The rear wheel of our mower has its motor inside, and I need the drum that encloses it and carries the tyre. Sizes run from the drum's middle along the axle.

Inside, a 48.4 mm rotor spins freely, and a gear ring of 49.94 mm outside diameter is bonded in from 9 to 22. An end cover closes each side at ±25, with a spigot 49.9 mm across that enters by 2 mm. Each cover has four holes for M3 countersunk screws on a 56 mm circle, and the screws reach 7 mm into the drum. Outside sits a rubber tyre, 79 mm across, which is stretched on; leave it at least 8 mm of rubber. Six lugs on each cover key the tyre, so the holes of both ends must be in step: seen from outside, each end's first hole lies 20° anticlockwise from one common line along the drum.

The drive puts up to 2.2 N m through the gear ring, and knocks reach 200 N. Water may get under the tyre. Yearly need: 60,000.

Gear ring and cover spigots both want a true 50 mm bore, so the drum is a plain tube, bored right through in one pass. It is 62 mm outside and 50 mm long. That leaves 8.5 mm of rubber under a 79 mm tyre.

The wall is 6 mm because the cover screws go into its ends. An M3 thread in the middle of it has 1.5 mm of metal on either side. Steel holds a thread in so little wall, and S235 tube is cheap, so I accept its weight of about 0.4 kg. Zinc plating protects it under the tyre.

Each end has four blind holes, tapped 8 mm deep and drilled to 10.5. Chamfers of 0.4 mm on all four edges lead in the spigots and keep the rubber from being cut as it goes on. The gear ring's bond has an easy job: 2.2 N m over 2,000 mm² is 0.04 MPa.

The model, in build123d:

```python
"""Hub drum."""

import math
from build123d import *

DRUM_D, DRUM_BORE, DRUM_HALF, HUB_SCREWS = 62, 50, 25, (4, 28, 20)  # the hub motor's drum; count, radius and first angle of its screws
DRUM_TAP = (8, 10.5)
DRUM_CHAMFER = 0.4
TAP_DRILL = {3: 2.5, 4: 3.3}


def polar(r, angle, at=(0, 0)):
    return at[0] + r * math.cos(math.radians(angle)), at[1] + r * math.sin(math.radians(angle))


def circle_of(count, r, start=0, at=(0, 0)):
    return [polar(r, start + k * 360 / count, at) for k in range(count)]


def outline(corners, z=0, grow=0):
    """A closed outline through corners (x, y) or (x, y, radius), grown outward."""
    if sum(p[0] * q[1] - q[0] * p[1] for p, q in zip(corners, corners[1:] + corners[:1])) < 0:
        corners = corners[::-1]
    points, bends = [Vector(c[0], c[1], z) for c in corners], []
    for k, (point, corner) in enumerate(zip(points, corners)):
        u, v = (point - points[k - 1]).normalized(), (points[(k + 1) % len(points)] - point).normalized()
        turn = math.atan2(u.cross(v).Z, u.dot(v))
        point += Vector(u.Y + v.Y, -u.X - v.X) * (grow / (1 + u.dot(v)))
        r = max(corner[2] + (grow if turn > 0 else -grow), 0.3) if corner[2:] and corner[2] else 0
        leg = r * math.tan(abs(turn) / 2)
        bends.append((point - u * leg, point + (v - u).normalized() * (r / math.cos(turn / 2) - r), point + v * leg) if r else (point,))
    edges = []
    for bend, following in zip(bends, bends[1:] + bends[:1]):
        edges += [Edge.make_three_point_arc(*bend)] if len(bend) > 1 else []
        edges.append(Edge.make_line(bend[-1], following[0]))
    return Wire(edges)


def turned(profile, at=(0, 0), angle=360):
    """A profile of (radius, z) or (radius, z, corner radius), revolved about an upright axis."""
    return Solid.revolve(Plane.XZ * Face(outline(profile)), angle, Axis.Z).translate((at[0], at[1], 0))


def cut(*solids):
    add([s for item in solids for s in item.solids()], mode=Mode.SUBTRACT)


def tapped(d, z, thread, deep, at):
    """A blind tapped hole, down from z."""
    core = TAP_DRILL[d] / 2
    return turned([(0, z), (d / 2, z), (d / 2, z - thread), (core, z - thread), (core, z - deep), (0, z - deep - core * 0.6)], at)


with BuildPart() as drum:
    with BuildSketch(Plane.XY.offset(-DRUM_HALF)):
        Circle(DRUM_D / 2)
        Circle(DRUM_BORE / 2, mode=Mode.SUBTRACT)
    extrude(amount=2 * DRUM_HALF)
    chamfer(drum.edges().filter_by(GeomType.CIRCLE), DRUM_CHAMFER)
    for turn in (0, 180):
        cut(*[tapped(3, DRUM_HALF, *DRUM_TAP, at).rotate(Axis.X, turn) for at in circle_of(*HUB_SCREWS)])

result = drum.part
```
